We need the floor of the lamp house on a microscope fluorescence module. It also anchors the rear cover. Measure x back from the housing's rear face, y from the midline, z up from the housing's underside, which the floor continues.

- Lamp block: carries the floor. Underside at z 2.28, y -19 to 35, back to x 99. M3 threads at x 9 and 68, y -12 and 28.
- Rear cover: slides on from behind and shuts off all access inside. Inner faces at x 106.72 and y ±51.72, corners 7.72 mm. M3 clearance holes at z 11: two in the back at y ±15, one in the +y side at x 9.
- Heat sink: ten fins at 6.5 mm pitch, centred on x 55, y 40 to 50.5, from z 4 up. They need air from below.

Unplugging the adapter pulls the cover back at z 54, by an estimated 15 N. Wiped with ethanol. 200 a year.

The plate hangs from the lamp block. It must hold a cover that closes off its own inside, and let air in under the fins.

It is laser-cut and bent from 2.28 mm 5052-H32, which takes an inside bend radius equal to its thickness. 6061-T6 could crack there. The sheet fills the height under the block. A 6 mm countersink on a 3.4 mm hole goes 1.3 mm deep and leaves about 1 mm, so the screw heads sit flush below.

Two tabs, 17 mm high, lie against the cover's back and side. Their 4.2 mm holes take clinch nuts, because no spanner reaches inside. If the 50 mm rear tab takes the whole plug pull, its root sees 15 x 53 / (50 x 2.28² / 6) = 18 MPa. Notches 3 mm wide beside the tabs keep the bends from tearing the floor.

Elsewhere the sides and back stay 0.5 mm inside the cover, so it slides on freely. Five 9 x 5 mm slots open under every second fin gap.

CAD program (build123d, mm):

```python
"""Base plate. The housing's rear face, x 0 in the brief, is at x 103 (TONGUE_X) here; y and z are the brief's."""

from build123d import *

SHEET = 2.28
REAR_X = 212
REAR_W = 108
REAR_R = 10
TONGUE_X = 103
TONGUE_W = 102.4
LAMP_X = [132 + 26 * k for k in range(3)]
BASE_SCREWS = [(x, y) for x in (112, 171) for y in (-12, 28)]
FIN_PITCH = 6.5
BASE_X, BASE_TAB, TAB_SCREWS, SIDE_SCREW, CLINCH_HOLE = TONGUE_X + 0.3, (50, 17), [(15, 11), (-15, 11)], (112, 11), 4.2
INTAKES = [(LAMP_X[1] + 2 * FIN_PITCH * k, 44) for k in range(-2, 3)]
HIGH = (Align.CENTER, Align.CENTER, Align.MAX)
CUT = Mode.SUBTRACT


def span(x0, x1, y0, y1, mode=Mode.ADD):
    with Locations((x0, y0)):
        Rectangle(x1 - x0, y1 - y0, align=Align.MIN, mode=mode)


def holes(plane, points, d, depth, sink=0):
    """Holes into the face that `plane` lies on; sink: the diameter of a 90 degree countersink."""
    with Locations(plane), Locations(*points):
        Cylinder(d / 2, depth, align=HIGH, mode=CUT)
        if sink:
            Cone(0, sink / 2, sink / 2, align=HIGH, mode=CUT)


def level(z):
    return Plane.XY.offset(z)


def prism(sketch, z0, z1, mode=Mode.ADD):
    extrude(level(z0) * sketch, z1 - z0, (0, 0, 1), mode=mode)


TAB_BEND_X, TAB_BEND_Y = REAR_X - 3 * SHEET, REAR_W / 2 - 3 * SHEET  # where the base plate's tabs start to bend
SIDE_TAB_W = 2 * (SIDE_SCREW[0] - BASE_X)
FAR_SIDE = Plane((0, REAR_W / 2, 0), x_dir=(0, 0, 1), z_dir=(0, 1, 0))


def base_outline():
    with BuildSketch() as outline:
        span(BASE_X, REAR_X - SHEET - 0.5, -TONGUE_W / 2, TONGUE_W / 2)
        fillet(outline.vertices().group_by(Axis.X)[-1], REAR_R - SHEET)
        span(TAB_BEND_X - 2, REAR_X, -BASE_TAB[0] / 2 - 3, BASE_TAB[0] / 2 + 3, CUT)
        span(TAB_BEND_X - 3, TAB_BEND_X, -BASE_TAB[0] / 2, BASE_TAB[0] / 2)
        span(TONGUE_X, BASE_X + SIDE_TAB_W + 3, TAB_BEND_Y - 2, REAR_W, CUT)
        span(BASE_X, BASE_X + SIDE_TAB_W, TAB_BEND_Y - 3, TAB_BEND_Y)
        with Locations(*INTAKES):
            SlotOverall(9, 5, mode=CUT)
    return outline.sketch


with BuildPart() as base:
    prism(base_outline(), 0, SHEET)
    for plane, foot, width in ((Plane.XZ, TAB_BEND_X, BASE_TAB[0]), (Plane.YZ.offset(SIDE_SCREW[0]), TAB_BEND_Y, SIDE_TAB_W)):
        with BuildSketch(plane):
            with Locations((foot, 2 * SHEET)):
                Circle(2 * SHEET)
                Circle(SHEET, mode=CUT)
            span(foot, REAR_X, 0, 2 * SHEET, Mode.INTERSECT)
            span(foot + SHEET, foot + 2 * SHEET, 2 * SHEET, BASE_TAB[1])
        extrude(amount=width / 2, both=True)
    holes(Plane(Rot(180, 0, 0)), [(x, -y) for x, y in BASE_SCREWS], 3.4, SHEET, 6)
    holes(Plane.YZ.offset(REAR_X - SHEET), TAB_SCREWS, CLINCH_HOLE, SHEET)
    holes(FAR_SIDE.offset(-SHEET), [SIDE_SCREW[::-1]], CLINCH_HOLE, SHEET)

result = base.part
```
